A hoist gripper switches between holding and letting go each time it is set down. A small part turning on a moving pivot does the switching. The datum is that pivot at its lowest point; it travels straight up.

- On the left a fixed rib, 3.5 to 7 mm from the pivot's path, ends in a rounded point 6.7 mm below the datum. It must tip the part at each set-down.
- On the right a fixed nose has its face 7.5 mm from the path and its underside 15.5 mm up. On alternate lifts it must turn the part upright and let it by, or hook it and stop the pivot after 13.7 mm.
- Under the nose, the wall is 15.5 mm from the path.
- Rib and nose stand 6 mm off the channel's floor. The bar carrying the pivot runs 6.8 mm off it.
- The part is pressed on a 5.03 mm pin.
- It holds 22 N, with repeated knocks.
- 20 a year.

The part must behave the same after every half turn, so its outline is symmetrical about the pivot: a flat bar with a V-notch in each end. As it comes down upright, the lower notch meets the rib, which tips it; on the next lift the nose falls into the upper notch.

Over its rounded horns it is about 22.5 mm long and 13.6 mm wide. Upright, its half width of 6.8 mm passes the nose at 7.5 mm. Turning, the horns sweep a 12.9 mm radius, inside the wall at 15.5 mm. The notch roots have a 1.6 mm radius and the horns 0.6 mm, so they slide into place and do not chip. Each long side is slightly waisted.

At 6 mm thick it clears the floor by 0.8 mm and overlaps rib and nose by 5.2 mm.

Small edges take all the knocks, so it is milled from 42CrMo4 and hardened to 48 HRC. The 5 mm bore is ground after hardening, which keeps the 0.03 mm press fit true.

The part in CadQuery (millimetres):

```python
"""Catch."""

import cadquery as cq

EDGE = 0.4  # broken edges and lead-ins
TRACK_T = 6
TIP_RAD = 0.6  # of the nose and the catch's horns
ROOT_RAD = 1.6  # of the notches
CATCH_L = 24
CATCH_W = 14
CATCH_T = TRACK_T
CATCH_NOTCH, CATCH_WAIST, WAIST_RAD, CATCH_BORE = 5.5, 1.5, 10, 5


def prism(corners, height):
    """A plate through corners (x, y, radius), rounded at each."""
    body = cq.Workplane("XY").polyline([(x, y) for x, y, radius in corners]).close().extrude(height)
    for x, y, radius in corners:
        body = body.edges(cq.selectors.NearestToPointSelector((x, y, height / 2))).fillet(radius)
    return body


def catch_blank():
    """Upright, as it passes the nose: a notch in each end and a waist in each side."""
    half = [
        (CATCH_W / 2, CATCH_L / 2, TIP_RAD),
        (0, CATCH_L / 2 - CATCH_NOTCH, ROOT_RAD),
        (-CATCH_W / 2, CATCH_L / 2, TIP_RAD),
        (CATCH_WAIST - CATCH_W / 2, 0, WAIST_RAD),
    ]
    return prism(half + [(-x, -y, radius) for x, y, radius in half], CATCH_T)


catch = (
    catch_blank()
    .faces(">Z")
    .workplane(origin=(0, 0, CATCH_T))
    .hole(CATCH_BORE)
    .edges(cq.selectors.NearestToPointSelector((0, 0, CATCH_T)))
    .chamfer(EDGE)
)

result = catch
```
